- Job: close the top of a toy kart's rear deck and give its driver a seat with a back and sides.
- Datum: x from the centre line, y to the rear, z up from the floor, in mm.
- Kart body: cockpit floor at z 31 between walls at x ±20.5. The deck, x ±21, rises from (y 14.3, z 31) to (18.3, 38.5) and is flat to y 46.5.
- Two 2.5 holes in the deck at (8, 22.5) and (-9, 41.5), open from below, for 2.3 x 6 tapping screws. Their heads bear at z 37.2, so their tips reach z 43.2.
- To be hidden: an aerial's screw at (7, 40), up to z 41.3, and a wire hole at (-10, 22.5). The 0.6 aerial wire leaves to the rear at x 8.6, on the deck.
- Driver: lifts straight out. His back reaches y 12.4, his shoulders x ±17.9; his head starts at z 49.
- Knocks from play and 850 mm drops.
- 100,000 a year.

The seat and the lid meet at the deck's front edge, so I make them one ABS moulding, open below and drawn upward. That saves a tool and a joint. The wall is 1.3 mm.

The underside is cut to the deck's own shape, so the cover sits on the flat and the slope together. The lid's top is at z 44.3. Its inside, at 43, clears the aerial's screw by 1.7 mm and stays well under the driver's head. A slot 1.6 mm wide in the rear wall lets the wire out.

The seat back leans from y 12.8 at the floor to 18.1 at z 42, behind the driver's back. The side bolsters are 1.5 mm thick with inner faces at x 18.4, half a millimetre outside his shoulders, so he can fly out freely.

Two bosses stand over the deck's holes for tapping screws from below. Their pilots stop 0.9 mm under the top, and no screw shows.

CAD program (CadQuery, mm):

```python
"""Rear cover."""

import math
import cadquery as cq

DRAFT = 1.0
FINE_DRAFT = 0.6
PILOT_D = 1.85
BOSS_D = 4.8
COCKPIT_Z = 31
SKIRT_Z = 12
DECK_Z = 38.5
TAIL_Y = 50.8
DECK = [(14.3, SKIRT_Z), (14.3, COCKPIT_Z), (18.3, DECK_Z), (46.5, DECK_Z), (TAIL_Y, 28), (TAIL_Y, SKIRT_Z)]
TRIM_WALL = 1.3
COVER_Z = 44.3
# x and y are the footprint at COCKPIT_Z; the roof is a (y, z) outline that runs on below it
COVER_LID = dict(x=(-15.8, 15.8), y=(17.4, 46), roof=[(9.6, 27.1), (48.8, 26.9), (44.6, COVER_Z), (20, COVER_Z)], bevel=0.8)
SEAT_BACK = dict(x=(-19.9, 19.9), y=(10, 21.5), roof=[(10.15, 25.5), (25, 25.5), (25, 42), (18.1, 42)])
BOLSTER = dict(x=(18.4, 19.9), y=(-2, 19), roof=[(-12.05, 28.5), (25, 28.5), (25, 42), (18.1, 42)])
REAR_COVER_SCREWS = [(8, 22.5), (-9, 41.5)]
WHIP_AT = (7, 40)
WHIP_EYE_R = 1.6


def slope(degrees):
    return math.tan(math.radians(degrees))


def facets(x, y, roof, bevel=0, wall=0):
    """A block with drafted sides, cut off by its roof, with bevels along the top. With wall it is the room inside."""
    block = (
        cq.Workplane("XY", origin=(sum(x) / 2, sum(y) / 2, COCKPIT_Z))
        .rect(x[1] - x[0] - 2 * wall, y[1] - y[0] - 2 * wall)
        .extrude(14, taper=DRAFT)
    )
    top = cq.Workplane("YZ").polyline(roof).close()
    if wall:
        top = top.offset2D(-wall)
    top = top.extrude(x[1] + 1, both=True)
    if bevel and not wall:  # the room inside is too narrow to meet the bevels
        top = top.faces("<X or >X").edges().chamfer(bevel + 1)
    return block.intersect(top)


def post(x, y, d0, z0, z1, draft):
    """A round boss or hole, d0 across at z0, that narrows toward z1 (or widens, with a negative draft)."""
    high = z1 - z0
    return cq.Workplane(obj=cq.Solid.makeCone(d0 / 2, d0 / 2 - high * slope(draft), high, cq.Vector(x, y, z0)))


bolster = facets(**BOLSTER)
cover = facets(**COVER_LID).union(facets(**SEAT_BACK)).union(bolster).union(bolster.mirror("YZ"))

room = facets(**COVER_LID, wall=TRIM_WALL).union(facets(**SEAT_BACK, wall=TRIM_WALL))
deck = cq.Workplane("YZ").polyline(DECK).close().extrude(21, both=True)
cover = cover.cut(room).cut(deck)

# screw bosses, rooted in the middle of the wall
boss_room = facets(**COVER_LID, wall=TRIM_WALL / 2)
for x, y in REAR_COVER_SCREWS:
    boss = post(x, y, BOSS_D, DECK_Z, COVER_Z, -FINE_DRAFT).intersect(boss_room)
    pilot = post(x, y, PILOT_D, DECK_Z, COVER_Z - 0.9, FINE_DRAFT)
    cover = cover.union(boss).cut(pilot)

# way of the aerial
aerial = cq.Workplane("XY", origin=(WHIP_AT[0] + WHIP_EYE_R, 45, DECK_Z - 1)).rect(1.6, 4).extrude(2.5)

result = cover.cut(aerial)
```
